A motorcycle footpeg hinges on this part, and the brake pedal turns on it. Datum: the shoulder that faces the pedal; inboard is towards the frame.

- The pedal's bushes have a 22 mm H7 bore, rounded 3 mm at the flanged end, and measure 50 mm over their flanges. They need 0.3 mm of end float before the frame bracket's face.
- The bracket has a 22 mm blind socket, 29 mm deep from that face. An M8 cross screw enters 12 mm inboard of the face, parallel to the hinge pin, and threads into the journal.
- Hinge pin: 9.47 mm, 37 mm outboard of the shoulder, leaning 45° with its front end up.
- The peg's tongue is 12.7 mm thick and 19 mm high and reaches 10.5 mm inboard of the pin, where its end must bear. A spring washer beside it is squeezed to 1.2 mm.
- The peg's 22 mm collar starts 13 mm outboard of the pin and must swing up at least 75°.
- Load: 1,500 N down, 103.5 mm outboard of the shoulder. In a panic stop the pedal adds 700 N down, 23.9 mm outboard of the shoulder, and the brake rod 4,300 N forward and 13° up, 73.2 mm inboard of it.
- Greased, but open to rain and salt. 4,000 a year.

The journal must reach the socket's floor: 50 + 0.3 + 29 = 79.3 mm. Bottoming there sets the end float. At 21.97 mm it has at least 0.03 mm of play in the bushes.

At the bracket's face the peg's moment is 1,500 x 153.8 = 231 N m. The pedal's tread adds 700 x 74.2 = 52 N m. The rod, 22.9 mm inboard of the face, adds 22 N m in the same plane and 96 N m square to it. Together that is √(305² + 96²) = 320 N m, or 307 MPa. The cross hole is weaker: with the full moment and the hole turned its worst way, 805 MPa, which is above yield. But the hole lies 12 mm into the 29 mm socket, which has taken over part of the moment by then. If the pressure varies evenly along the socket, 320 x (1 - 3 x 0.414² + 2 x 0.414³) = 201 N m is left, or 506 MPa. That calls for 42CrMo4, quenched and tempered, with a yield of about 750 MPa.

The part is turned from bar, with journal and shoulder in one chucking so that they run true. A 1.5 mm radius relieves the shoulder corner.

The 30 mm head is then milled to a fork. The slot is 12.7 + 1.2 = 13.9 mm wide, which leaves two ears 5.55 mm thick and 20 mm high. Its floor lies 10.5 mm inboard of the pin and stops the tongue. The ears end 11 mm past the pin, short of the collar, with 6 mm corners. Both ears are drilled in line, and the cross hole is tapped M8. Black electro-coat covers the exposed steel.

The model, in CadQuery:

```python
"""Clevis. Y runs inboard from the shoulder and X along the hinge pin, drawn level; on the motorcycle the part is rolled 45° about Y."""

import cadquery as cq

JOURNAL_D, JOURNAL_PLAY, JOURNAL_BLEND, END_FLOAT = 22, 0.03, 1.5, 0.3
FLANGE_T = 1.5
BOLT_D = 8
BOLT_Y = 12
BORE_DEPTH = 29
HUB_L = 47
CLEVIS_D, CLEVIS_BODY, EAR_H, EAR_W, EAR_END, EAR_R = 30, 26.5, 20, 25, 11, 6
TONGUE_T = 12.7
WASHER_GAP = 1.2
PIN_HOLE = 9.525
PIN_FROM_FLOOR = 10.5
HUB_Y = -FLANGE_T - END_FLOAT / 2
SHOULDER_Y = 2 * HUB_Y - HUB_L
JOURNAL_L = BORE_DEPTH - SHOULDER_Y
HEAD_L = CLEVIS_BODY + PIN_FROM_FLOOR + EAR_END
FORK_GAP = TONGUE_T + WASHER_GAP


def side(y):
    """The XZ plane at y; its normal points outboard."""
    return cq.Workplane("XZ", origin=(0, y, 0))


pin = -CLEVIS_BODY - PIN_FROM_FLOOR
r = (JOURNAL_D - JOURNAL_PLAY) / 2
clevis = (
    cq.Workplane("XY")
    .moveTo(0, -HEAD_L)
    .lineTo(CLEVIS_D / 2, -HEAD_L)
    .lineTo(CLEVIS_D / 2, -0.5)
    .lineTo(CLEVIS_D / 2 - 0.5, 0)
    .lineTo(r + JOURNAL_BLEND, 0)
    .tangentArcPoint((r, JOURNAL_BLEND), relative=False)
    .lineTo(r, JOURNAL_L - 1)
    .lineTo(r - 1, JOURNAL_L)
    .lineTo(0, JOURNAL_L)
    .close()
    .revolve(360, (0, 0, 0), (0, 1, 0))
)

around_ears = side(-CLEVIS_BODY).circle(CLEVIS_D).rect(EAR_W, EAR_H).extrude(HEAD_L)
fork = side(-CLEVIS_BODY).rect(FORK_GAP, CLEVIS_D).extrude(HEAD_L)
clevis = clevis.cut(around_ears).cut(fork)

ear_ends = (
    cq.Workplane("YZ")
    .moveTo(pin, EAR_H)
    .lineTo(pin, EAR_H / 2)
    .lineTo(-HEAD_L + EAR_R, EAR_H / 2)
    .tangentArcPoint((-HEAD_L, EAR_H / 2 - EAR_R), relative=False)
    .lineTo(-HEAD_L, -EAR_H / 2 + EAR_R)
    .tangentArcPoint((-HEAD_L + EAR_R, -EAR_H / 2), relative=False)
    .lineTo(pin, -EAR_H / 2)
    .lineTo(pin, -EAR_H)
    .lineTo(-2 * HEAD_L, -EAR_H)
    .lineTo(-2 * HEAD_L, EAR_H)
    .close()
    .extrude(CLEVIS_D, both=True)
)
holes = (
    cq.Workplane("YZ")
    .moveTo(pin, 0)
    .circle(PIN_HOLE / 2)
    .moveTo(BOLT_Y - SHOULDER_Y, 0)
    .circle(BOLT_D / 2)
    .extrude(CLEVIS_D, both=True)
)

result = clevis.cut(ear_ends).cut(holes)
```
